- Cover for the electronics end of a robot joint, touched by people and used in sun and splashes (IP54).
- Datum: the point where the joint axis z meets the housing's seam. The seam plane rises 10° toward the housing's side port.
- Housing rim: 149 mm outside, 139 mm inside.
- A foam gasket 2 mm thick lies on the rim and must be squeezed to 1.3 mm. Seen along the axis it is 146.6 mm across.
- Threads in the housing: four M4 on a 137 mm circle, at ±33 and ±96° from the port; screws run parallel to the axis.
- Inside, wires and plugs reach z = 15 mm within a radius of 45 mm.
- It comes off for service.
- 3,000 a year, so tooling can pay.

ASA withstands sunlight, and 3,000 a year pays for a mould. The cap is a drum with a 2.5 mm wall.

- Its side tapers 4°, so it leaves the mould easily. The top slants 6° and stands 24 mm above the datum, which clears the wires.
- The top edge is rounded to 10 mm, since people may bump into it.
- The rim has a recess 1.3 mm deep for the gasket. A narrow skirt outside it stands on the housing, so the screws can't crush the foam further.
- A bead round the rim stiffens it and overhangs the housing by 0.4 mm, which hides small mismatch.
- Bosses lead the screws down to the gasket's recess, close to the skirt, so tightening presses on the rim and doesn't bend the dome. Their heads sink in pockets 7.9 mm wide that open outward.
- Pockets have 3° of draft, bosses 1° and holes 0.6°. All of them run along the axis, so the mould needs no slides.
- The bosses are 7.7 to 7.8 mm wide at the gasket's recess and widen by 1° a side toward the top, because the mould's core leaves through the rim. With the draft the other way they would grow by up to 0.2 mm a side toward the rim, which would lock the cap on the core.

CAD program (CadQuery, mm):

```python
"""Large cap. The origin is on the joint's axis, 64 mm under the brief's datum; z points to the cap's top, x to the side port."""

import math
import cadquery as cq

SINK = {2: 4.3, 2.5: 5, 3: 6, 4: 7.5, 5: 9, 6: 11, 8: 15}
SEAM_SLANT = 10
TOP_SLANT = 6
CAP_TAPER = 4
CAP_BEAD = 1.7
CAP_SKIRT = 0.9
GASKET_GAP = 1.3


def sin(angle):
    return math.sin(math.radians(angle))


def cos(angle):
    return math.cos(math.radians(angle))


def tan(angle):
    return math.tan(math.radians(angle))


r, top = 74.5, 88
cap_round, cap_wall, cap_screw, cap_circle, cap_angles = 10, 2.5, 4, 137, (33, 96, -96, -33)
seam = round(r + 3 - r * tan(SEAM_SLANT))


def polar(r, angle):
    return r * cos(angle), r * sin(angle)


def slanted_plane(z, slant):
    return cq.Plane(origin=(0, 0, z), xDir=(cos(slant), 0, sin(slant)), normal=(-sin(slant), 0, cos(slant)))


def above(z, slant):
    """A block that fills the space above a slanted plane."""
    return cq.Workplane(slanted_plane(z, slant)).rect(400, 400).extrude(200)


def cap_screw_z(angle):
    return top + cap_circle / 2 * cos(angle) * tan(TOP_SLANT) - cap_screw - 5


def cap_screw_seats():
    return [(*polar(cap_circle / 2, angle), cap_screw_z(angle)) for angle in cap_angles]


def cap_dome(wall):
    """The cap's tapered drum with its slanted top and round edge, less a wall."""
    low, high, drum_r = seam - 0.2 * r - 2, top + 0.2 * r, r - 1.1 - wall
    sides = [(drum_r - (z - seam) * tan(CAP_TAPER), z) for z in (low, high)]
    return (
        cq.Workplane("XZ")
        .polyline([(0, low), *sides, (0, high)])
        .close()
        .revolve(360, (0, 0, 0), (0, 1, 0))
        .cut(above(top - wall, TOP_SLANT))
        .faces(">Z")
        .edges()
        .fillet(cap_round - wall)
    )


def cap_slots(width, z0, z1, draft):
    """Drafted prisms that run from each screw out through the wall: the pockets for the heads, and the bosses."""
    end_width = width + 2 * abs(z1 - z0) * tan(draft)
    slot = (
        cq.Workplane("XY", origin=(6, 0, z0))
        .slot2D(12 + width, width)
        .workplane(offset=z1 - z0)
        .slot2D(12 + end_width, end_width)
        .loft()
    )
    return [
        slot.rotate((0, 0, 0), (0, 0, 1), angle).translate(seat)
        for seat, angle in zip(cap_screw_seats(), cap_angles)
    ]


def cap_outside():
    """What the mould's cavity shapes: dome, rim bead, screw lugs, pockets and holes."""
    hole, lug = cap_screw / 2 + 0.2, 1.2 * cap_screw + 0.35
    over_rim = above(seam + GASKET_GAP / cos(SEAM_SLANT), SEAM_SLANT)
    bead = [
        cq.Workplane(slanted_plane(seam + lift, SEAM_SLANT)).ellipse(bead_r / cos(SEAM_SLANT), bead_r).val()
        for lift, bead_r in ((0, r + 0.4), (GASKET_GAP + CAP_BEAD, r + 0.2))
    ]
    cap = cq.Workplane(obj=cq.Solid.makeLoft(bead))
    cap = cap.union(cap_dome(0).intersect(over_rim))
    for x, y, z in cap_screw_seats():
        cone = cq.Solid.makeCone(lug + 25 * tan(1), lug, 25, cq.Vector(x, y, z - 25))
        cap = cap.union(cq.Workplane(obj=cone).intersect(over_rim))
    for pocket in cap_slots(SINK[cap_screw] + 0.4, 0, 16, 3):
        cap = cap.cut(pocket)
    for x, y, z in cap_screw_seats():
        cone = cq.Solid.makeCone(hole, hole + 25 * tan(0.6), 25, cq.Vector(x, y, z - 25))
        cap = cap.cut(cq.Workplane(obj=cone))
    return cap


def cap_room():
    """What the mould's core shapes: the room under the dome, and the gasket's recess, whose skirt stands on the housing."""
    boss = cap_screw / 2 + 1.8
    room = cap_dome(cap_wall)
    for pocket in cap_slots(SINK[cap_screw] + 3.4, -2, 14, 3):
        room = room.cut(pocket)
    for post in cap_slots(2 * boss, -16, 0, 1):  # from just under the recess, widening upward: the core leaves through the rim
        room = room.cut(post)
    recess = (
        cq.Workplane("XY")
        .circle(r - CAP_SKIRT)
        .extrude(top)
        .cut(above(seam + GASKET_GAP / cos(SEAM_SLANT), SEAM_SLANT))
    )
    return room.union(recess)


result = cap_outside().cut(cap_room())
```
